Inside a prosthetic thumb a gearmotor, 10 mm in diameter and 39 mm long behind its nose face, sticks out of the metal frame toward the heel of the hand, where it gets knocked. The motor's nose carries a plain ring, 12.4 mm across, which slides into the frame against a step and also backs the drive's thrust bearing. The frame's mouth behind the ring is threaded M13 x 0.5 for 2.8 mm. What's needed is one piece that clamps the ring there once the motor has been turned to aim its lead, and shields the motor and the encoder at its end. The lead leaves the rear end face along the axis. With 5 kg on the thumb the bearing pushes back on the ring with about 600 N. Quantity: 1,000 yearly.

Clamping and shielding share an axis, so a threaded gland that runs on as a tube does both. It is turned from 7075-T6, which is light and strong enough for a thin wall.

The front 2.8 mm carry the M13 x 0.5 thread. About 2 mm of it is full thread. With half of that length in shear, 600 N give about 15 MPa.

Behind the thread the tube is 12 mm outside and 10.1 mm inside. That clears the motor by 0.05 mm all round and leaves a wall of 0.95 mm. At 40 mm it ends 1 mm past the encoder, so a knock reaches the tube and goes into the frame, not into the motor's end cap. From the side that holds up to about 100 N at the rear end: a harder knock bends the tube by more than the 0.05 mm, and the motor then takes a share.

The bore is plain right through. The guard goes on over the motor's nose before the ring is fitted, so it never has to pass the lead. A slot across the rear end, 1.5 mm wide and 0.7 mm deep, takes an open face spanner that straddles the lead.

The model, in FreeCAD:

```python
"""Motor guard. The thumb's gland runs on as a tube past the encoder, and leads a knock on the heel of the hand into the frame."""

import FreeCAD as App
import Part
from FreeCAD import Vector

GLAND_D, GLAND_BORE, GLAND_L, GLAND_SLOT = 13, 10.1, 2.8, (1.5, 0.7)
MOTOR_L = 24
THUMB_GEARHEAD_L = 15
GUARD_D, GUARD_L = 12, THUMB_GEARHEAD_L + MOTOR_L + 1


def turned(*points):
    """A profile of (radius, z) revolved about z."""
    outline = Part.makePolygon([Vector(r, 0, z) for r, z in [*points, points[0]]])
    return Part.Face(outline).revolve(Vector(0, 0, 0), Vector(0, 0, 1), 360)


length = GUARD_L
tail_d = GUARD_D

crest, bore = GLAND_D / 2, GLAND_BORE / 2
nut = turned(
    (bore, 0),
    (crest - 0.3, 0),
    (crest, -0.3),
    (crest, crest - tail_d / 2 - GLAND_L),
    (tail_d / 2, -GLAND_L),
    (tail_d / 2, -length),
    (bore, -length),
)
# for an open face spanner, which forks the lead from the side
slot = Part.makeBox(2 * GLAND_D, *GLAND_SLOT, Vector(-GLAND_D, -GLAND_SLOT[0] / 2, -length))

result = nut.cut(slot)
Part.show(result)
```
